The battery in our robot vacuum must not rattle, and I need the pad that stops it. The pack weighs 400 g and is 135 mm long, 37 wide and 37 high; its long edges are rounded to 9 mm. With the hatch shut, its well is 39 mm high. One pad goes above the pack and one below, so each has a gap of 1 mm to fill. At one end a pull tab, 0.4 mm thick, is folded flat under the pack and covers the last 15 mm of its length. The hatch is held by two plastic hooks and two small screws, so the pads may only press lightly. The same pad should serve in both places. 60,000 a year.

A gap of 1 mm and a light, lasting push call for soft foam, die-cut from sheet. I take 1.5 mm sheet: in the gap it is squeezed by 0.5 mm, a third of its thickness, which takes up moulding tolerances without straining the hatch.

The pack's flat face is only 37 − 2 × 9 = 19 mm wide, so the pad is 16 mm wide and bears over its whole width. The pull tab begins 67.5 − 15 = 52.5 mm from the middle. A pad 100 mm long ends at 50, clear of the tab by 2.5 mm, and being symmetrical it fits either way round, above or below. The corners have a radius of 1 mm. A plain rectangle nests on the sheet with hardly any waste.

The model, in CadQuery:

```python
"""Battery foam."""

import cadquery as cq

result = (
    cq.Workplane("XY")
    .rect(100, 16)
    .extrude(1.5)
    .edges("|Z")
    .fillet(1)
)
```
